A crawler's track is kept tight by a grease cylinder that pushes the idler forward, and this part is what the cylinder pushes back against, with up to 149 kN when the recoil spring is on its stop. It stands across a channel-shaped side frame that is open below, 264 mm wide inside, with its roof 392 above the floor and inside bends of 18. The cylinder has a flat base 104 in diameter, centred in the width at 298 high, with an M14 thread in its middle for a bolt from behind, and a cross rib 50 deep and 16 high is welded behind the part at heights 215 to 231; 80 are made a year.

All the load is a push on the middle of a plate, so the bolt only keeps the cylinder in place. One 15.5 mm hole at 298 high is enough for it.

I take 25.4 mm S355, cut to the inside of the channel from 215 up to the roof. Held at the two walls alone, it would bend with 74.5 kN × 110 mm = 8.2 kN m. Over 177 mm of height that is 430 MPa, past yield. So its top edge follows the roof and the 18 mm bends and is welded there too, and the lower edge ends flush with the cross rib, which stiffens the one side that has no wall.

The frame stays open under the plate, so a spanner reaches the bolt from below.

The model, in build123d:

```python
"""Bulkhead."""

import math
from build123d import *

T8 = 7.94
T25 = 25.4
BEND_R = 18
M14_HOLE = 15.5
PITCH = 135
SOLE_H = 30
SHOE_WEB = 6
GROUSER_H = 19
PIN_Z = SOLE_H + SHOE_WEB + GROUSER_H
TEETH = 21  # the chain takes every second gap
LINK_TURN = 720 / TEETH
PITCH_R = PITCH / 2 / math.sin(math.radians(LINK_TURN / 2))
AXLE_Z = PIN_Z + PITCH_R
SPRING_RISE = 14  # of the tensioner's axis over the idler's, so that the spring clears the last roller
SPRING_Z = AXLE_Z + SPRING_RISE
FRAME_W, FRAME_TOP = 280, 400
FRAME_INNER_U = FRAME_W / 2 - T8
BULKHEAD_LOW = 215


def outline(corners, plane=Plane.XY):
    """A polygon of corners (x, y) or (x, y, radius)."""
    with BuildSketch() as sketch:
        Polygon(*[c[:2] for c in corners], align=None)
        for x, y, radius in (c for c in corners if len(c) > 2):
            fillet(sketch.vertices().sort_by_distance((x, y, 0))[0], radius)
    face = sketch.face()
    return plane * (face if face.normal_at().Z > 0 else -face)


def inner_plate(low):
    """The inside of the channel, from its roof down to low; y is the height above the floor."""
    half, roof = FRAME_INNER_U, FRAME_TOP - T8
    return [(half, low), (half, roof, BEND_R), (-half, roof, BEND_R), (-half, low)]


with BuildPart() as plate:
    extrude(outline(inner_plate(BULKHEAD_LOW)), T25)
    with Locations((0, SPRING_Z)):
        Hole(M14_HOLE / 2)

result = plate.part
```
